Design the beam that carries the travelling arm of a pipetting robot. It spans 1316 mm between two steel uprights, 60 mm deep, in a welded frame. The deck's seats are machined on the same frame, and the arm must run parallel to them.

From the beam's centre, looking at its front:
- Two guide rails, 15 mm wide and 1120 mm long, at 55 mm above and below, with M4 screws every 60 mm.
- A flat motor, 63 mm across and 42 mm long, at x = -600, shaft forward through the rail face. Pilot 38.1 mm; four M4 on a 38 mm square. Nothing may stand behind the uprights.
- A belt tensioner at x = +600, with two M4 at ±32 mm.
- The tensioner's jack block, with two M4 at x = +545, 7 mm above and below centre.
- Four rubber buffers that stop the arm, each on one M4, at x = ±568.5, 53 mm above and below centre.
- A home sensor on one M3 at x = -480, 20.25 mm below centre.
- On top, 8 mm ahead of centre, a cable chain and its trough, with M4 at x = -7, +7 and +550.
- Cables enter from below at x = -60 and leave above at x = -60 and +610. Their plugs pass through rubber grommets, which need 32 mm holes.

The arm lifts with up to 160 N, 555 mm ahead of the beam's centre. Keep the movement there below 0.1 mm. Quantity: 150 a year.

The load is mainly torsion: 160 N x 0.555 m = 89 N m. A closed section suits it, so I use steel box tube, 160 x 60 mm with a 6 mm wall. Its torsion constant is about 3.4 million mm⁴. With fixed ends it twists 0.11 mrad at mid-span, or 0.06 mm at the load.

The tube is sawn, welded into the frame and stress relieved. Only then is the front face milled 2 mm deep, in one set-up with the deck's seats. Milling stops 62.5 mm below centre and leaves a step. The lower rail lies against it and is straight without measuring. The remaining 4 mm wall takes the M4 threads.

The motor sits inside the tube. It enters through a 66 mm square hatch in the rear wall and bolts to the back of the front wall. The hatch leaves 47 mm of rear wall above and below it, which carries the twist past. The cables share the hollow, through three 32 mm holes.

The model, in FreeCAD:

```python
"""X beam."""

import FreeCAD as App
import Part
from FreeCAD import Vector


def pos(x=0, y=0, z=0):
    return App.Placement(Vector(x, y, z), App.Rotation())


def turn(angle):
    return App.Placement(Vector(0, 0, 0), App.Rotation(Vector(1, 0, 0), angle))


UP = turn(0)
DOWN = turn(180)
FRONT = turn(90)
REAR = turn(-90)


def spots(way, xs, ys, zs):
    return [pos(x, y, z) * way for x in xs for y in ys for z in zs]


def pair(half, middle=0):
    return [middle - half, middle + half]


def within(frames, places):
    return [frame * place for frame in frames for place in places]


SIZE_15 = {"w": 15, "seat": 9.7, "block_l": 61}


def rail_screws(size, xs):
    return spots(UP, xs, [0], [size["seat"]])


WIDTH = 1420
DEPTH = 745
SURROUND_T = 12
HALF = WIDTH / 2
TUBE, TUBE_DEEP = 40, 60
SHEET_T = 2
FRAME_X = HALF - SURROUND_T
FRAME_Y = (30, DEPTH - SHEET_T)
INNER_X = FRAME_X - TUBE
MID_Y = sum(FRAME_Y) / 2
FRAME_D = FRAME_Y[1] - FRAME_Y[0]
UPRIGHT_Y = pair((FRAME_D - TUBE_DEEP) / 2, MID_Y)
BEAM_Z = 595
BEAM_H = 160
BEAM_WALL = 6
BEAM_SKIM = 2
BEAM_AT = pos(0, UPRIGHT_Y[1], BEAM_Z)
TRAY_Y = FRAME_Y[1] - TUBE_DEEP
BUFFER_D = 16
MAIN_AT = pos(-60, TRAY_Y + 8, 400) * REAR
DUCT_D = 32
DUCTS = within([BEAM_AT], [pos(MAIN_AT.Base.x, 0, -BEAM_H / 2) * DOWN, *spots(UP, (MAIN_AT.Base.x, 610), [0], [BEAM_H / 2])])
X_END = 480
FACE_Y = TRAY_Y + BEAM_SKIM
RAIL_Z = pair(55, BEAM_Z)
BLOCK_X = 50
SHOULDER_Z = RAIL_Z[0] - SIZE_15["w"] / 2 - BEAM_Z  # the lower rail lies against this step
RAILS = spots(FRONT, [0], [FACE_Y], RAIL_Z)
RAIL_SCREWS = rail_screws(SIZE_15, range(-540, 541, 60))
PULLEY_X = 600
BUFFERS = spots(FRONT, pair(X_END + BLOCK_X + (SIZE_15["block_l"] + BUFFER_D) / 2), [FACE_Y], pair(53, BEAM_Z))
DRIVE_AT, IDLER_AT = spots(FRONT, pair(PULLEY_X), [FACE_Y], [BEAM_Z])
X_MOTOR_SCREWS, X_MOTOR_PILOT, X_MOTOR_HATCH, HATCH_R = spots(UP, pair(19), pair(19), [0]), 38.2, 66, 6
TENSIONER_L = 90
TENSIONER_T = 6
JACK_H = 8
TENSIONER_SCREWS = spots(UP, pair(32), [0], [TENSIONER_T])
JACK_AT = IDLER_AT * pos(x=-TENSIONER_L / 2 - 10)
JACK_FIXINGS = spots(UP, [0], pair(7), [JACK_H])
X_SENSOR_AT, SENSOR_SCREW = pos(-X_END, FACE_Y, BEAM_Z - 29) * FRONT, pos(0, 8.75, 2.5)
CHAIN_TROUGH = (580, 30, 20)
TROUGH_T = 2
CHAIN_TROUGH_AT = pos(270, UPRIGHT_Y[1] - 8, BEAM_Z + BEAM_H / 2)
CHAIN_TROUGH_SCREWS, LINK_SCREWS = spots(UP, [CHAIN_TROUGH[0] / 2 - 10], [0], [TROUGH_T]), spots(UP, pair(7), [0], [2])
LINK_AT = CHAIN_TROUGH_AT * pos(-CHAIN_TROUGH_AT.Base.x, 0, TROUGH_T)


def block(xs, ys, zs):
    return Part.makeBox(xs[1] - xs[0], ys[1] - ys[0], zs[1] - zs[0], Vector(xs[0], ys[0], zs[0]))


def rounded(box, axis, radius):
    """Box with its edges along the axis rounded."""
    edges = [e for e in box.Edges if abs(e.tangentAt(e.FirstParameter).dot(axis)) > 0.99]
    return box.makeFillet(radius, edges)


def holes(places, d, depth, origin):
    """Holes down each place's axis; origin is where the piece stands among these places."""
    drills = []
    for place in places:
        at = origin.inverse() * place
        drills.append(Part.makeCylinder(d / 2, depth, at.Base, at.Rotation.multVec(Vector(0, 0, -1))))
    return drills


def box_tube(w, h, length, wall, radius):
    """Tube along X, centred on the origin."""
    xs = pair(length / 2)
    outer = rounded(block(xs, pair(w / 2), pair(h / 2)), Vector(1, 0, 0), radius)
    inner = rounded(block(xs, pair(w / 2 - wall), pair(h / 2 - wall)), Vector(1, 0, 0), radius - wall)
    return outer.cut(inner)


beam = box_tube(TUBE_DEEP, BEAM_H, 2 * INNER_X, BEAM_WALL, 2 * BEAM_WALL)
beam = beam.cut(block(pair(INNER_X), (-TUBE_DEEP, BEAM_SKIM - TUBE_DEEP / 2), (SHOULDER_Z, BEAM_H)))

hatch = block(pair(X_MOTOR_HATCH / 2, -PULLEY_X), (0, TUBE_DEEP), pair(X_MOTOR_HATCH / 2))
beam = beam.cut(rounded(hatch, Vector(0, 1, 0), HATCH_R))

drills = holes([DRIVE_AT], X_MOTOR_PILOT, 6, BEAM_AT)
drills += holes(within([DRIVE_AT], X_MOTOR_SCREWS), 4.5, 6, BEAM_AT)
drills += holes(within(RAILS, RAIL_SCREWS) + within([IDLER_AT], TENSIONER_SCREWS) + within([JACK_AT], JACK_FIXINGS), 4, 16, BEAM_AT)
drills += holes(BUFFERS + within([CHAIN_TROUGH_AT], CHAIN_TROUGH_SCREWS) + within([LINK_AT], LINK_SCREWS), 4, 12, BEAM_AT)
drills += holes(DUCTS, DUCT_D, BEAM_WALL, BEAM_AT)
drills += holes([X_SENSOR_AT * SENSOR_SCREW], 3, 8, BEAM_AT)
beam = beam.cut(drills)

result = beam
Part.show(result)
```
